This link joins a robot's shoulder to its elbow. Datum: shoulder axis, x toward the elbow, z outward from the inner face.

On the inner face sit the shoulder gear's output (72 mm across, entering 2 mm, sixteen M3 on 62 mm) and, at x 208, the elbow gear (45 mm pilot, twelve M3 on 74 mm). The elbow motor hangs there too: 40 mm square, 100 mm long, 30 mm pilot, M3 on 46 mm, 113.7 mm from the elbow axis, sliding to tension its belt. The 6 mm belt runs at z 12.3 on pulleys of 40 and 25 mm pitch diameter.

The forearm swings on the same side as the motor and folds to 32° from the line between the joints. An 11 mm cable bundle leaves the shoulder's centre and runs along the outside. A 2 mm steel lid will cover the belt, and a plastic cover the lid. The bundle comes through a plastic tube, 20 mm across, whose flange (44.4 mm across, 2 mm thick) is screwed into the hub under a 2 mm split plate with four M3 on 36 mm. A second plastic cover, 70 by 58 mm, encloses the motor, and an earth wire ends on the arm under an M4 screw. The shoulder's own cover stands beside the hub, 44 mm from the axis, and reaches 20.5 mm past the inner face.

Loads: 107 N m about the shoulder, and 200 N sideways 545 mm from it. Make 200 a year.

The folding forearm decides the outline. I put the motor 15° off the line between the joints, on the side away from the fold, and bend the arm round to carry it. The root beside the hub is 64 mm wide and the long leg 70 mm, with a knee of 36.5° between them.

The sideways load is 200 × 0.545 = 109 N m at the shoulder, so the section must resist bending and twist. The long part is 22 mm deep with a 6 mm web. The belt pocket is no wider than the belt and pulleys need, which leaves deep rims beside it. Fourteen M4 threads let the steel lid close the pocket into a box.

The hub is 39 mm thick, with a channel 31 mm wide cut through its outer part for the cables.

Sand-cast A356 suits the curved outline and deep pocket at this volume. The inner face, gear seats, cable channel, the tube's recess, pocket and motor slots are milled, and so is the whole step that seats the lid, its plastic cover and the earth screw, which needs bare metal. The rest is painted.

The model, in build123d:

```python
"""Upper arm. J2 is the shoulder's axis, J3 the elbow's, and J4 the one about which the forearm rolls.
The inner face, the brief's datum, lies at z = ARM_IN, 54 mm out from this program's origin."""

import math
from collections import namedtuple
from functools import cache
from build123d import *

ARM_LENGTH = 208  # J2 to J3
ELBOW_OFFSET = 15  # J3 to the J4 line
DRAFT, STOCK = 1, 2  # degrees on castings and mouldings; machining stock
GATE_RELIEF = 0.6  # depth of the pocket in a cover's seat that takes the stub of its gate
LEAD_IN = 0.5
PITCH = {2.5: 0.45, 3: 0.5, 4: 0.7, 5: 0.8, 6: 1, 8: 1.25}
CLEAR = {3: 3.4, 4: 4.5, 5: 5.5, 6: 6.6, 8: 9}


def polar(r, angle, about=(0, 0)):
    return about[0] + r * math.cos(math.radians(angle)), about[1] + r * math.sin(math.radians(angle))


def ring(d, count, start=0, about=(0, 0)):
    return [polar(d / 2, start + 360 * k / count, about) for k in range(count)]


def grid(xs, ys):
    return [(x, y) for x in xs for y in ys]


def both(v, about=0):
    return about - v, about + v


Hat = namedtuple("Hat", "size flange_d flange_t ring_d ring_top out_d out_top pilot_d bore shaft_d shaft_out m ring_pcd ring_n out_pcd out_n")
R1 = Hat(25, 114, 8, 112, 23, 90, 38, 67, 29, 38, 21, 4, 102, 12, 77, 16)
R2 = Hat(20, 95, 5, 90, 23, 72, 39, 54, 21, 30, 21, 3, 84, 12, 62, 16)
R3 = Hat(17, 80, 5, 80, 18, 62, 31, 45, 19, 25, 16.5, 3, 74, 12, 54, 12)
RING_START = {R1: 15, R2: 15, R3: 3}
OUT_SEAT = 2
TUBE_FLANGE = 2
Servo = namedtuple("Servo", "frame length pilot_d pilot_h pcd shaft_d shaft_l key")
M3 = Servo(40, 100, 30, 2.5, 46, 8, 18, 3)  # 100 W with brake
M4 = Servo(40, 80, 30, 2.5, 46, 8, 12.5, 0)  # 50 W with brake
BELT_PITCH = 3  # HTD 3M
Belt = namedtuple("Belt", "teeth driven driver width")
B3 = Belt(110, 42, 26, 6)


def pitch_radius(teeth):
    return teeth * BELT_PITCH / (2 * math.pi)


def centres(belt):
    """Distance between the pulleys at which the belt is taut."""
    r1, r2, c = pitch_radius(belt.driven), pitch_radius(belt.driver), 100
    for _ in range(8):
        a = math.asin((r1 - r2) / c)
        c = (belt.teeth * BELT_PITCH - r1 * (math.pi + 2 * a) - r2 * (math.pi - 2 * a)) / (2 * math.cos(a))
    return c


TURRET_HALF = 17
CAP_FACE = 74.5
STEADY_BORE = 20
MARK_W = 9
MARK_SLOT = 2.5
MARK_H = 6
ARM_IN = TURRET_HALF + R2.out_top - OUT_SEAT
ARM_WEB, ARM_SEAT, ARM_FACE = ARM_IN + 6, ARM_IN + 22, ARM_IN + 39
HUB_R, END_R, ROOT_HALF, LEG_HALF, ROOT_ANGLE, LEG_ANGLE = 42.5, 41.5, 32, 35, 22.5, 14
COVER_FROM, CHANNEL_HALF = 55.5, 15.5  # the first along the root
HUB_RECESS_D, HUB_RECESS_Z, HUB_HEADS, CHANNEL_HEADS = 45, ARM_SEAT - 5, ARM_FACE - 5, ARM_SEAT - 3.5
HUB_MARK, HUB_MARK_TOP = 248, ARM_FACE - 8
SPLIT_SCREWS = ring(36, 4, 60)
J3_AT = (ARM_LENGTH, 0)
ARM_SCREWS = [polar(37.6, -12, J3_AT), (166.5, -21.5), (71.5, -2.5), (180, 39), (109.5, 56.5), (49.5, 51)]
B3_ANGLE = 165
M3_FACE = ARM_IN + 1.5
M3_HEADS = ARM_WEB - 1
M3_AT = polar(centres(B3), B3_ANGLE, J3_AT)
POCKET_R3, POCKET_R_MOTOR = 23.2, 17  # the ends of the belt pocket
POD_BACK = -28
POD_FRONT = 42
POD_HALF = 29
POD_SCREWS, POD_HOLE, POD_HOLE_D = grid((POD_BACK + 5.5, POD_FRONT - 5.5), both(POD_HALF - 5.5)), (31.5, 0), 16  # the motor's plugs pass this hole
ARM_COVER_GATE, POD_GATE = ((ARM_LENGTH + END_R - 0.5, 0), 0), (((POD_BACK + POD_FRONT) / 2, POD_HALF), 90)  # on the rims of the two covers, and the way that each looks
GUARD_FROM = -134.5
STRIP_L, STRIP_LEG, STRIP_T = 28, 3, 1  # edging where the loom climbs onto the guard
GUARD_SCREWS = grid((-125, -98, -73, -48, -22), both(27)) + [polar(31, a) for a in both(90) + both(35)]
SADDLE_AT = 63
SADDLE_HALF = 11.5
ARM_EARTH = (92, 25)
J3_MARK = (35, 7.7)
ROOT = Rot(0, 0, ROOT_ANGLE)
LEG = Pos(*J3_AT) * Rot(0, 0, -LEG_ANGLE)
POD = Pos(*M3_AT) * Rot(0, 0, B3_ANGLE - 180)


def face(way, at):
    """The plane at that coordinate which looks that way. Points on it are (x, y) for Z, (z, y) for X and (x, z) for Y."""
    axis, sign = "XYZ".index(way[1]), 1 if way[0] == "+" else -1
    return lambda u, v: Plane(origin=((at, v, u), (u, at, v), (u, v, at))[axis], z_dir=[sign * (k == axis) for k in range(3)])


def moved(place, points):
    return [tuple((place * Pos(*p)).position)[:2] for p in points]


Holes = namedtuple("Holes", "note kind d depth on points")


def tap_drill(d):
    return round(d - PITCH[d], 2)


def drilled_depth(h):
    return h.depth + (2 * PITCH[h.d] if h.kind == "tap" else 1 if h.kind == "ream" else 0)


def turned(*profile):
    """A solid of revolution about z, through (r, z) corners."""
    with BuildPart() as part:
        with BuildSketch(Plane.XZ):
            Polygon(*profile, align=None)
        revolve(axis=Axis.Z)
    return part.part


@cache
def hole_shape(kind, d, depth):
    r, edge = d / 2, LEAD_IN * (kind in ("bore", "seat"))
    corners = [(0, 0.01), (r + edge, 0.01), *[(r + edge, 0), (r, -edge)] * bool(edge), (r, -depth)]
    if kind in ("tap", "ream"):
        core, floor = (tap_drill(d) if kind == "tap" else d - 0.2) / 2, drilled_depth(Holes("", kind, d, depth, None, None))
        return turned(*corners, (core, -depth), (core, -floor), (0, -floor - core * math.tan(math.radians(20))))
    return turned(*corners, (0, -depth))


def holes(*patterns):
    """Cuts these hole patterns out of the part that is being built."""
    for h in patterns:
        with Locations(*[h.on(*p).location for p in h.points]):
            add(hole_shape(h.kind, h.d, h.depth), mode=Mode.SUBTRACT)


def round_off(sketch, *corners):
    """Fillets the corners of the sketch in hand that lie nearest to each (x, y, radius)."""
    for x, y, r in corners:
        fillet(sketch.vertices().sort_by_distance((x, y, 0))[0], r)


def outline(*corners):
    """A polygon through (x, y) or (x, y, radius) corners."""
    with BuildSketch() as shape:
        Polygon(*[c[:2] for c in corners], align=None)
        round_off(shape, *[c for c in corners if len(c) > 2 and c[2]])
    return shape.sketch


def oblong(x0, x1, y0, y1, r=0):
    return outline((x0, y0, r), (x1, y0, r), (x1, y1, r), (x0, y1, r))


def disc(d, at=(0, 0)):
    with BuildSketch() as shape:
        with Locations(at):
            Circle(d / 2)
    return shape.sketch


def slots(points, d, travel, angle=0):
    with BuildSketch() as shape:
        with Locations(*points):
            SlotCenterToCenter(travel, d, rotation=angle)
    return shape.sketch


def drawn(sketch, start, end, draft=0, edge=0):
    """The sketch extruded along z from start to end, narrowing by the draft, with the far edge rounded."""
    with BuildPart() as part:
        extrude(sketch, amount=abs(end - start), dir=(0, 0, 1), taper=draft)
        if edge:
            fillet(part.faces().sort_by(Axis.Z)[-1].edges(), edge)
    return (part.part if end > start else part.part.mirror(Plane.XY)).moved(Pos(0, 0, start))


def box(x0=-400, x1=400, y0=-400, y1=400, z0=-400, z1=400):
    return Solid.make_box(x1 - x0, y1 - y0, z1 - z0, Plane(origin=(x0, y0, z0)))


def gate_relief(at, way):
    """Under a gate at that point of a cover's rim, whose edge looks that way."""
    return slots([polar(-2, way, at)], 7, 8, way + 90)


def knee(side):
    """Where the root's edge meets the long leg's; side 1 is the outer."""
    a, b = polar(side * ROOT_HALF, ROOT_ANGLE + 90), polar(side * LEG_HALF, 90 - LEG_ANGLE, J3_AT)
    up, down = math.tan(math.radians(ROOT_ANGLE)), -math.tan(math.radians(LEG_ANGLE))
    x = (b[1] - a[1] + up * a[0] - down * b[0]) / (up - down)
    return x, a[1] + up * (x - a[0])


@cache
def arm_outline():
    root = [polar(s * ROOT_HALF, ROOT_ANGLE + 90) for s in (-1, 1)]
    leg = [polar(s * LEG_HALF, 90 - LEG_ANGLE, J3_AT) for s in (-1, 1)]
    with BuildSketch() as arm:
        add(outline(root[0], (*knee(-1), 60), leg[0], leg[1], (*knee(1), 36), root[1]))
        add([disc(2 * HUB_R), disc(2 * END_R, J3_AT)])
        round_off(arm, *[(*polar(28, ROOT_ANGLE, p), 25) for p in root], *[(*polar(-22, -LEG_ANGLE, p), 32) for p in leg])
    return arm.sketch


def beyond_hub(start):
    return oblong(start, 400, -200, 200).moved(ROOT)


def belt_pocket(by=0):
    """No wider than the belt needs, so that deep rims stand beside it."""
    lean = 90 - math.degrees(math.asin((POCKET_R3 - POCKET_R_MOTOR) / centres(B3)))
    ends = (J3_AT, POCKET_R3 - by), (M3_AT, POCKET_R_MOTOR - by)
    with BuildSketch() as pocket:
        add([disc(2 * r, at) for at, r in ends])
        add(outline(*[polar(r, B3_ANGLE + lean, at) for at, r in ends], *[polar(r, B3_ANGLE - lean, at) for at, r in ends[::-1]]))
    return pocket.sketch


@cache
def arm_casting():
    sole = ARM_IN - STOCK
    with BuildPart() as arm:
        add(drawn(arm_outline(), sole, ARM_FACE, DRAFT, 3))
        add(drawn(oblong(38, HUB_R + MARK_H + 0.5, -MARK_W / 2 - 0.4, MARK_W / 2 + 0.4, 1.5), sole, HUB_MARK_TOP, DRAFT).moved(Rot(0, 0, HUB_MARK)))  # zero mark
        add(drawn(beyond_hub(COVER_FROM + 1.5), ARM_FACE + 1, ARM_SEAT + STOCK, 2), mode=Mode.SUBTRACT)  # step for the cover
        add(drawn(belt_pocket(STOCK), ARM_SEAT + STOCK + 0.1, ARM_WEB + STOCK, 2, 3), mode=Mode.SUBTRACT)
    return arm.part


def arm_channel():
    return oblong(0, COVER_FROM + 12, -CHANNEL_HALF, CHANNEL_HALF).moved(ROOT)


def motor_slots(at, angle):
    """Slots for the pilot and the four screws of a 40 frame servo."""
    return slots([at], M4.pilot_d + 0.1, 2.5, angle), slots(ring(M4.pcd, 4, 45 + angle, at), CLEAR[3], 2.5, angle)


def arm_screw_seats():
    return slots(ring(M3.pcd, 4, 45 + B3_ANGLE, M3_AT), 6.5, 2.5, B3_ANGLE)


def motor_seat():
    return oblong(-23, 23, -21.5, 21.5, 5.5)


def arm_mark_slot():
    return slots([polar(HUB_R + 7, HUB_MARK)], MARK_SLOT, 8, HUB_MARK)


def arm_end_mark():
    """A flute in the rim at J3."""
    x = J3_MARK[1] + ELBOW_OFFSET
    return slots([(ARM_LENGTH + x, -math.sqrt((END_R + 0.5) ** 2 - x ** 2) - 2)], MARK_SLOT, 4, 90)


def arm_mark_relief():
    """Under the zero mark, where the shoulder's own cover passes."""
    return disc(50, polar(HUB_R + 10, HUB_MARK)) - disc(2 * HUB_R + 0.3)


def strip_relief():
    """Room for the lower leg of the guard's edging."""
    return oblong(GUARD_FROM - STRIP_T - 1.5, GUARD_FROM + STRIP_LEG + 1.5, *both(STRIP_L / 2 + 2), 3.2).moved(LEG)


TUBE_SEAT = HUB_RECESS_Z - TUBE_FLANGE
J2_BOLTS, J3_RING = ring(R2.out_pcd, R2.out_n), ring(R3.ring_pcd, R3.ring_n, RING_START[R3])
SADDLE_SCREWS = moved(ROOT, grid((SADDLE_AT,), both(SADDLE_HALF)))
ARM_HOLES = [
    Holes("recess for the cable plate and the tube's flange", "sink", HUB_RECESS_D, ARM_FACE - TUBE_SEAT, face("+Z", ARM_FACE), [(0, 0)]),
    Holes("pilot of the cable tube", "ream through", STEADY_BORE, TUBE_SEAT - ARM_IN, face("+Z", TUBE_SEAT), [(0, 0)]),
    Holes("heads of the J2 output screws", "sink", 6.5, ARM_FACE - HUB_HEADS, face("+Z", ARM_FACE), J2_BOLTS[3:]),
    Holes("heads in the channel", "sink", 6.5, ARM_SEAT - CHANNEL_HEADS, face("+Z", ARM_SEAT), J2_BOLTS[:3]),
    Holes("J2 output screws", "drill", CLEAR[3], HUB_HEADS - ARM_IN, face("-Z", ARM_IN), J2_BOLTS),
    Holes("cable plate screws", "tap", 3, 7, face("+Z", TUBE_SEAT), SPLIT_SCREWS),
    Holes("cover, saddle and spare clamp screws", "tap", 3, 7, face("+Z", ARM_SEAT), ARM_SCREWS + SADDLE_SCREWS + moved(ROOT, grid((39.5,), both(SADDLE_HALF)))),
    Holes("guard and earth screws", "tap", 4, 9.2, face("+Z", ARM_SEAT), moved(LEG, GUARD_SCREWS) + moved(ROOT, [ARM_EARTH])),
    Holes("J2 output seat", "seat", R2.out_d, OUT_SEAT, face("-Z", ARM_IN), [(0, 0)]),
    Holes("J3 pilot", "bore", R3.pilot_d, ARM_WEB - ARM_IN, face("-Z", ARM_IN), [J3_AT]),
    Holes("J3 ring screws", "tap", 3, 9.2, face("-Z", ARM_IN), moved(Pos(*J3_AT), J3_RING)),
    Holes("motor cover screws", "tap", 3, 7, face("-Z", ARM_IN), moved(POD, POD_SCREWS)),
    Holes("motor leads", "drill", POD_HOLE_D, ARM_WEB - ARM_IN, face("-Z", ARM_IN), moved(POD, [POD_HOLE])),
]

with BuildPart() as arm:
    add(arm_casting())
    add(box(z1=ARM_IN), mode=Mode.SUBTRACT)
    add([drawn(s, ARM_SEAT, ARM_FACE + 1) for s in (beyond_hub(COVER_FROM), arm_channel())], mode=Mode.SUBTRACT)
    add([drawn(belt_pocket(), ARM_WEB, ARM_FACE), drawn(strip_relief(), ARM_SEAT - STRIP_T - 0.3, ARM_FACE)], mode=Mode.SUBTRACT)
    add(drawn(motor_seat().moved(POD), ARM_IN, M3_FACE), mode=Mode.SUBTRACT)
    add([drawn(s, ARM_IN, ARM_WEB) for s in motor_slots(M3_AT, B3_ANGLE)] + [drawn(arm_screw_seats(), M3_HEADS, ARM_FACE)], mode=Mode.SUBTRACT)
    add([drawn(arm_mark_slot(), ARM_IN, ARM_FACE), drawn(arm_mark_relief(), ARM_IN, CAP_FACE + 1.5), drawn(arm_end_mark(), ARM_IN, ARM_IN + MARK_H)], mode=Mode.SUBTRACT)
    add([drawn(gate_relief(*ARM_COVER_GATE), ARM_SEAT - GATE_RELIEF, ARM_SEAT), drawn(gate_relief(*POD_GATE).moved(POD), ARM_IN, ARM_IN + GATE_RELIEF)], mode=Mode.SUBTRACT)
    holes(*ARM_HOLES)

result = arm.part
```
